A force coil hangs under the sheet-metal lever of a precision weighing cell. This part joins the two and keeps the coil concentric in its magnet, where it has only 0.8 mm of air on either side.

Datum: the lever's underside, on the coil's axis. The lever is 1.21 mm thick there, with a 6.0 mm hole. The coil is a self-supporting ring of enamelled wire, bore 21.6 mm, outside 26.4 mm, its top face 1.0 mm below the datum. The magnet's 20 mm pole plate ends 3.0 mm below the datum, and the coil moves up to 0.3 mm toward it. Both joints are bonded.

The coil pushes with less than 0.2 N. Weight on the lever has to be trimmed out again, so keep it light, and keep it non-magnetic. The winding must not touch bare metal. One per cell, 4,000 a year.

Concentricity is the whole task, so every fit is turned in one chucking from 6061 bar. The part is a disc with a step on each side. Below, a register of 21.55 mm enters the coil's bore by 0.8 mm, with 0.05 mm of play. Above, a spigot of 5.94 mm fills the lever's 6.0 mm hole and ends level with the sheet. Together the two fits can shift the coil by about 0.06 mm, little against 0.8 mm of air.

The flange between them is 1 mm thick, which sets the coil's height, and 26.4 mm across, so that adhesive holds the whole end of the winding. The register ends 1.2 mm above the pole plate and stays clear at full travel.

Aluminium is non-magnetic and makes the part about 2.4 g; brass would be three times that. A 10 µm anodised layer insulates it from the winding.

CAD program (CadQuery, mm):

```python
"""Coil hub. Its register centres the coil, its spigot enters the lever.

Z points up; the origin lies on the axis at the coil's top face, 1 mm below the lever's underside.
coil_z and fork_z are heights in the cell: the coil's lower end and the lever's underside.
"""

import cadquery as cq

hub_spigot_d = 6
coil_bore = 21.6
coil_d = 26.4
coil_h = 9
coil_z = 38
sheet_t = 1.21
fork_z = 48

hub_t, hub_register = fork_z - coil_z - coil_h, (coil_bore - 0.05, 0.8)

spigot, (register, depth) = hub_spigot_d / 2 - 0.03, hub_register

hub = (
    cq.Workplane("XZ")
    .polyline([
        (0, -depth),
        (register / 2, -depth),
        (register / 2, 0),
        (coil_d / 2, 0),
        (coil_d / 2, hub_t),
        (spigot, hub_t),
        (spigot, hub_t + sheet_t),
        (0, hub_t + sheet_t),
    ])
    .close()
    .revolve(360, (0, 0, 0), (0, 1, 0))
)

result = hub
```
